Design the scrubbing surface of a pool robot's front roller, which loosens dirt from tile, liner or concrete at 165 rpm. It covers a ten-sided tube 290 mm long and 42 mm across flats. The tube has a lengthwise slot 5.8 mm wide, which widens to 7.4 mm at 2 mm depth and is 4.1 mm deep. End flanges of 48 mm diameter hold it lengthwise. The floor lies 35.9 mm from the roller's axis, and the hull's bay leaves a radius of 39.4 mm. Scrubbing may take 0.5 N m. Owners replace the worn surface by hand, without tools; it lies in chlorinated water all season. We need 20,000 a year.

Soft fins have to reach past the floor line and bend, so they end at 37.9 mm radius: 2 mm into the floor and 1.5 mm short of the bay. Twenty fins stand 18 degrees apart. The floor cuts the fins' circle over 37 degrees, so at least two always touch.

Each fin tapers from about 2.1 mm at its root to 1.3 mm at its tip. Eight slits of 1.2 mm divide the row into nine tabs that bend separately over uneven ground. The slits stop 3 mm above the mat, which keeps the fins joined at the root.

The mat is a TPE sleeve with an open seam. Its two edges turn inward as 2 mm lips with 0.8 mm barbs, which hook under the slot's step and pull out by hand. It is injection moulded round a mandrel, and the outer mould segments strip off the soft fins.

The part in FreeCAD (millimetres):

```python
"""Front brush."""

import math
import FreeCAD as App
import Part
from FreeCAD import Vector

FRONT_R = 65
MODULE = 2
RING_TEETH = 48
PINION_TEETH = 12
MESH = MODULE * (RING_TEETH - PINION_TEETH) / 2
BRUSH_ANGLE = 234
BRUSH_L, BRUSH_ROOT, WIPE = 290, 24, 2  # the fins, of 50 Shore A, reach so far past the floor line, and bend on the floor
FINS = 20
FIN_T = 1.6
TABS = 9
TAB_L = 31
FRONT_SLIT = 1.2
SLIT_ROOT = 27
TUBE_SIDES = 10
TUBE_AF = 42
MAT_GAP, MAT_LIP, MAT_BARB, MAT_DEPTH = 1.6, 2, 0.8, 4  # the two edges of a brush mat hook into a slot of its tube


def polar(r, angle, x=0, y=0):
    return x + r * math.cos(math.radians(angle)), y + r * math.sin(math.radians(angle))


BRUSH_X, BRUSH_Z = polar(MESH, BRUSH_ANGLE, 0, FRONT_R)
FRONT_BRUSH_R = BRUSH_Z + WIPE


def outline(corners, z=0):
    """A closed wire through corners (x, y); z is a height."""
    points = [Vector(x, y, z) for x, y in corners]
    return Part.makePolygon(points + points[:1])


def polygon(sides, af, z=0):
    return outline([polar(af / 2 / math.cos(math.pi / sides), 360 * (k + 0.5) / sides) for k in range(sides)], z)


def mat_hook():
    """Corners of the lip on the +y edge of a brush mat, from the tube's face inward."""
    face, stem = TUBE_AF / 2, MAT_GAP / 2 + MAT_LIP
    return [(face, stem), (face - MAT_DEPTH / 2, stem), (face - MAT_DEPTH / 2, stem + MAT_BARB), (face - MAT_DEPTH, stem + MAT_BARB)]


radius = FRONT_BRUSH_R
slit = FRONT_SLIT
bottom = -BRUSH_L / 2
length = Vector(0, 0, BRUSH_L)

cuts = [TAB_L * (k - (TABS - 2) / 2) for k in range(TABS - 1)]

sleeve = Part.makeCylinder(BRUSH_ROOT, BRUSH_L, Vector(0, 0, bottom))
fin = Part.Face(outline([(BRUSH_ROOT - 1, -FIN_T * 0.65), (radius, -FIN_T * 0.4), (radius, FIN_T * 0.4), (BRUSH_ROOT - 1, FIN_T * 0.65)], bottom)).extrude(length)
fins = [fin.rotated(Vector(0, 0, 0), Vector(0, 0, 1), 360 * (k + 0.5) / FINS) for k in range(FINS)]
sleeve = sleeve.multiFuse(fins).removeSplitter()
sleeve = sleeve.cut(Part.Face(polygon(TUBE_SIDES, TUBE_AF, bottom)).extrude(length))

*lip, (root, barb) = mat_hook()
lip += [(root + 1.2, barb), (root, barb - MAT_BARB)]
hook = Part.Face(outline([*lip, *((x, -y) for x, y in lip[::-1])], bottom)).extrude(length)
sleeve = sleeve.fuse(hook).removeSplitter()
sleeve = sleeve.cut(Part.makeBox(radius, MAT_GAP, BRUSH_L, Vector(0, -MAT_GAP / 2, bottom)))

rings = []
for z in cuts:
    base = Vector(0, 0, z - slit / 2)
    rings.append(Part.makeCylinder(SLIT_ROOT + radius, slit, base).cut(Part.makeCylinder(SLIT_ROOT, slit, base)))
sleeve = sleeve.cut(Part.makeCompound(rings))

result = sleeve.removeSplitter()
Part.show(result)
```
